Seven baths stand in a drip pan at the front of a slide stainer, where a robot lowers racks into them. This part keeps each bath in place and lifts out by hand when the pan is wiped.

The pan is 461.5 x 136 mm inside, with a flat floor and a 1.5 mm radius at the foot of its walls. Measured from the pan's centre, the baths are 66.5 mm apart along its length:

- At -199.5, 133 and 199.5: plastic baths. Each has a foot 42 x 112 mm, 4 mm deep, with 4 mm corner radii, under a wider shoulder that must sit 5 mm above the pan's floor.
- At -133, -66.5, 0 and 66.5: heated metal baths, 52 x 122 mm with square corners. These must touch the floor, which heats them.

Two screw heads, 7.6 mm across, stand 2.2 mm out of the pan's front wall at ±209, above this part. A full plastic bath weighs 7.5 N. Expect ethanol, xylene, stains and 65 °C. Make 200 a year.

A loose flat plate does the whole job: 5 mm stainless 304, laser-cut, which stands the solvents and the heat. It lies on the pan's floor, so the baths' weight does not bend it.

The thickness equals the height asked for the plastic baths' shoulders, and leaves 1 mm under their 4 mm feet. Their windows are 43.2 x 113.2 mm, with 0.6 mm of play a side. The heated baths pass right through windows of 53.2 x 123.2 mm and stand on the warm floor; here the plate only locates them. These windows have 0.5 mm corners, because a 4 mm radius would catch the square baths.

The outline is 458.5 x 133 mm. Its 1.5 mm gap all round keeps the edge off the bend at the foot of the pan's walls, so the plate lies flat. Two notches in the front edge let it rise past the screw heads, which would otherwise overlap it by 0.7 mm.

The model, in CadQuery:

```python
"""Front deck.

The origin is the stainer's, not the pan's: the pan's centre lies at x = -69.5, y = 125, its floor at z = 108, and its front toward -y.
"""

import cadquery as cq

SIDES = (-1, 1)
THIN = 1.5  # the pan's sheet; its bends have an inner radius of one thickness
PITCH, ROW_PITCH = 66.5, 146
COLUMNS = [-402 + k * PITCH for k in range(12)]
ROWS = [125 + k * ROW_PITCH for k in range(3)]
LOAD, MIDDLE, UNLOAD, HEATED = COLUMNS[:2], COLUMNS[2:9], COLUMNS[9:], COLUMNS[3:7]
DECK_Z = 113
WELL_W = 42
WELL_L = 112
WELL_PLAY = 1.2
HOT_W = 52
HOT_FOOT = 122
PAN_Y = (ROWS[0] - 69.5, ROWS[0] + 69.5)
GRID_T = 5
PAN_FLOOR = DECK_Z - GRID_T
DRAWERS = {"load": (sum(LOAD) / 2, PITCH + 8.75), "unload": (sum(UNLOAD) / 3, 1.5 * PITCH + 8.75)}
SLIDE_WALLS = [(x + s * half, s) for x, half in DRAWERS.values() for s in SIDES]  # walls beside the stainer's two drawers: x, and the way out of the drawer; the middle two carry the pan and take its screws
PANS = {"front": (MIDDLE[0] - PITCH / 2 + 0.5, MIDDLE[-1] + PITCH / 2 - 0.5)}


def inside(span):
    return (span[0] + 2 * THIN, span[1] - 2 * THIN)


def windows(columns, y, size=(WELL_W, WELL_L), r=4):
    return (
        cq.Workplane("XY", origin=(0, 0, PAN_FLOOR))
        .pushPoints([(x, y) for x in columns])
        .rect(size[0] + WELL_PLAY, size[1] + WELL_PLAY)
        .extrude(GRID_T)
        .edges("|Z")
        .fillet(r)
    )


name = "front"
columns = MIDDLE

(x0, x1), (y0, y1) = inside(PANS[name]), inside(PAN_Y)
plate = (
    cq.Workplane("XY", origin=((x0 + x1) / 2, (y0 + y1) / 2, PAN_FLOOR))
    .rect(x1 - x0, y1 - y0)
    .extrude(GRID_T)
    .edges("|Z")
    .fillet(3)
)
plate = plate.cut(windows([x for x in columns if x not in HEATED], ROWS[0]))
plate = plate.cut(windows(HEATED, ROWS[0], (HOT_W, HOT_FOOT), 0.5))

# past the heads of the pan's screws
heads = (
    cq.Workplane("XY", origin=(0, 0, PAN_FLOOR))
    .pushPoints([(x + s * 15, PAN_Y[0]) for x, s in SLIDE_WALLS[1:3]])
    .circle(14 / 2)
    .extrude(GRID_T)
)
plate = plate.cut(heads)

result = plate
```
